Design the sealing half of a two-part piston for a 40.025 mm bore. It faces 1.0 MPa from either side in service and 1.5 MPa at proof. We build 3,000 a year.

From the joint face with the front half: the rear rod's shoulder, 15.3 mm in diameter at its flat face, clamps at 9 mm with about 10 kN, and the rear cover is 12 mm away at the end of the stroke. A 10.97 mm spigot runs through the middle, and no air may leak along it.

It carries a two-way seal 40 x 31 x 3.25, a split guide ring 39.7 x 36.7 x 3, an 11 x 1.5 O-ring and a rubber bumper. The bumper is 28 mm in diameter and 3 mm thick, with a 29.4 x 1 mm foot, and must land before any metal does. A ring magnet, 39 x 32 mm, lies against the joint face and must be kept in.

Everything has to fit between the joint face and a cover 12 mm away. The piston is 11 mm long, and the bumper stands 1 mm beyond it from a recess 2 mm deep. A 29.6 mm undercut holds the bumper's foot.

The seal groove comes first, 31 mm in diameter and 4 mm wide, which leaves the squeezed seal room to bulge. The guide ring's groove follows, 3.2 mm wide. The outside is 39.2 mm, so the guide ring stands 0.25 mm proud and touches the bore before metal can. The joint face shuts the magnet in.

At the joint face a 13.4 mm counterbore, 2 mm deep, squeezes the O-ring's cord onto the spigot by about a fifth and closes the leak path.

6061-T6 bar is turned and chromated. Rim, bore and both ring grooves share one chucking, so the seal runs true to the spigot.

The model, in build123d:

```python
"""Piston."""

from build123d import *

BORE = 40
STROKE = 45
EDGE = 0.3  # broken edges and small lead-ins
BODY_L = 95
COVER_END = 15
ORING_GROOVE_W = 2
ORING_GROOVE_DEPTH = 1.2
PACK_L = BODY_L - 2 * COVER_END - STROKE
PISTON_D = BORE - 0.8
BUMPER_D = 28
BUMPER_T = 3
BUMPER_FOOT_D, BUMPER_FOOT_T = 29.4, 1
RECESS_DEPTH, UNDERCUT_D = 2, BUMPER_FOOT_D + 0.2
HOLDER_L = 7
PISTON_L = PACK_L - 2 * (BUMPER_T - RECESS_DEPTH) - HOLDER_L
PISTON_SEAL_BORE = 31
SEAL_GROOVE_AT, SEAL_GROOVE_W = 1.5, 4  # leaves the squeezed seal room to bulge, also when it is warm and swollen by grease
WEAR_RING_D = BORE - 0.3
WEAR_RING_T = 1.5
WEAR_RING_W = 3
WEAR_GROOVE_D, WEAR_GROOVE_AT, WEAR_GROOVE_W = WEAR_RING_D - 2 * WEAR_RING_T, 6.4, WEAR_RING_W + 0.2
PISTON_BORE = 11
PISTON_ORING_SEAT_D = PISTON_BORE + 2 * ORING_GROOVE_DEPTH


def half_section(*points):
    """The sketch for a revolve about Z, from (diameter, z) points."""
    with BuildSketch(Plane.XZ) as sketch:
        Polygon(*[(d / 2, z) for d, z in points], align=None)
    return sketch.sketch


def band(bore, d, start, length):
    """The sketch of a plain ring or groove, for a revolve about Z."""
    return half_section((bore, start), (d, start), (d, start + length), (bore, start + length))


def rims(part, *places):
    """The circular edges at the given (diameter, z) places."""
    circles = part.edges().filter_by(GeomType.CIRCLE)
    return [e for e in circles for d, z in places if abs(2 * e.radius - d) < 1e-3 and abs(e.arc_center.Z - z) < 1e-3]


floor = PISTON_L - RECESS_DEPTH
with BuildPart() as piston:
    revolve(band(PISTON_BORE, PISTON_D, 0, PISTON_L), Axis.Z)
    revolve(band(PISTON_SEAL_BORE, BORE, SEAL_GROOVE_AT, SEAL_GROOVE_W), Axis.Z, mode=Mode.SUBTRACT)
    revolve(band(WEAR_GROOVE_D, BORE, WEAR_GROOVE_AT, WEAR_GROOVE_W), Axis.Z, mode=Mode.SUBTRACT)
    revolve(band(0, PISTON_ORING_SEAT_D, 0, ORING_GROOVE_W), Axis.Z, mode=Mode.SUBTRACT)
    # Bumper recess with its undercut
    revolve(band(0, BUMPER_D, floor, RECESS_DEPTH), Axis.Z, mode=Mode.SUBTRACT)
    revolve(band(0, UNDERCUT_D, floor, BUMPER_FOOT_T), Axis.Z, mode=Mode.SUBTRACT)
    chamfer(rims(piston, (PISTON_D, 0), (PISTON_D, PISTON_L), (BUMPER_D, PISTON_L), (PISTON_BORE, floor), (PISTON_ORING_SEAT_D, 0)), EDGE)

result = piston.part
```
